- Keeps grass and mud out of a sprung post between a mower's chassis and its floating shell.
- The two seats face each other, 32 mm apart. Each has a collar 19.6 across and 5 high, standing into the boot.
- Inside runs a coil spring, 22.6 outside, 1.4 wire, 29 long as fitted. It pushes outward at both ends with about 2.6 N.
- The upper seat moves 5 mm in any direction sideways and rises 1.5 mm, many times a day. The boot should add little force, since the mower senses bumps by this movement.
- The upper seat is 26.8 across.
- Outdoors for years: ozone, sun, frost, washing with a hose.
- 80,000 a year.

Ozone and frost point to EPDM, and a soft response to side movement points to folds. I mould a tube 32 high with five of them, running between radius 13.4 and 15.4. The wall is 1.2 mm, measured radially. Along the folds it is about a quarter longer than its height, so a 5 mm shift opens folds and hardly stretches rubber.

Inside, the narrowest part is 24.4 across, which leaves 0.9 mm round the spring.

Each end has an inward lip, 1.5 thick, with a bore of 18.5. The 19.6 collar stretches it by 6 %, so it grips by itself during assembly. Afterwards the spring stands on both lips and presses them on their seats, and no ties or glue are needed.

Both ends are alike, so the boot can't be fitted upside down. The shape is pressed round a mandrel and stripped off, which the soft lips allow.

CAD program (FreeCAD, mm):

```python
"""Post boot. The spring presses its two lips on their seats."""

import FreeCAD as App
import Part
from FreeCAD import Vector

BOOT_H, BOOT_R, BOOT_LIP_D, BOOT_LIP_T, BOOT_WALL, BOOT_FOLDS = 32, (13.4, 15.4), 18.5, 1.5, 1.2, 5


def turned(corners):
    """A section (r, z) turned about z."""
    points = [Vector(r, 0, z) for r, z in corners]
    face = Part.Face(Part.makePolygon(points + points[:1]))
    return face.revolve(Vector(0, 0, 0), Vector(0, 0, 1), 360)


def boot_line(grow):
    """The folds of a post's boot as (r, z), from lip to lip."""
    pitch = (BOOT_H - 6) / BOOT_FOLDS
    return [(BOOT_R[k % 2] + grow, 3 + k * pitch / 2) for k in range(2 * BOOT_FOLDS + 1)]


def boot_room():
    r, wall = BOOT_LIP_D / 2, BOOT_R[0] - BOOT_WALL
    return [(r, BOOT_LIP_T), (wall, BOOT_LIP_T), *boot_line(-BOOT_WALL), (wall, BOOT_H - BOOT_LIP_T), (r, BOOT_H - BOOT_LIP_T)]


boot = turned([(BOOT_LIP_D / 2, 0), (BOOT_R[0], 0), *boot_line(0), (BOOT_R[0], BOOT_H), (BOOT_LIP_D / 2, BOOT_H), *boot_room()[::-1]])

result = boot
Part.show(result)
```
